Two uprights, 50 mm to each side of the middle of a combat robot's front face, carry the loads of a hammer boom from a central plate behind them to the top and bottom rails in front of them. Counted from mid-height, M6 bolts pass through rail, upright and plate at 110 mm up and down, and one more ties the plate to the upright at mid-height; the rails' flanges leave 244 mm of height, and a boom mount 42 mm wide passes between the pair. At mid-height the two together take a pitching moment of 350 N m with a forward pull of 2 kN, or in a sideways blow 2.8 kN each, one forward and one back; a year's build uses two.

Each upright is a beam on two bolts 220 mm apart, loaded in its middle, so depth in the direction of the boom matters more than width. I take 6061-T6 bar 22 mm wide and 19 mm deep, sawn to 243 mm and drilled in a jig.

The middle bolt hole is the weakest section, with 15.4 mm of width left and 927 mm³. The sideways blow is worst: 2.8 kN in the middle bends it with 154 N m, or 166 MPa. The pitching moment and the pull together give 154, and the metal bears 240. A bar 8 mm deep would have 164 mm³ and would bend at the first hard blow.

At 22 mm wide, the pair leaves 78 mm free between them for the boom mount. Three 6.6 mm holes are all the machining, and 0.5 mm of play at each end keeps the bar clear of the rails' flanges.

The model, in CadQuery:

```python
"""Inner upright. It lies on its front face, z = 0, and its height runs along y, counted from mid-height."""

import cadquery as cq

BOLT_Z = 110
UPRIGHT_L = 243
INNER_W = 22
INNER_T = 19
CLEAR = {3: 3.4, 4: 4.5, 5: 5.5, 6: 6.6, 8: 8.2, 10: 10.2}  # clearance holes by thread size; this bar uses M6

width = INNER_W
thickness = INNER_T
length = UPRIGHT_L

result = (
    cq.Workplane("XY")
    .box(width, length, thickness, centered=(True, True, False))
    .faces(">Z")
    .workplane(origin=(0, 0, thickness))
    .pushPoints([(0, -BOLT_Z), (0, 0), (0, BOLT_Z)])
    .hole(CLEAR[6])
)
```
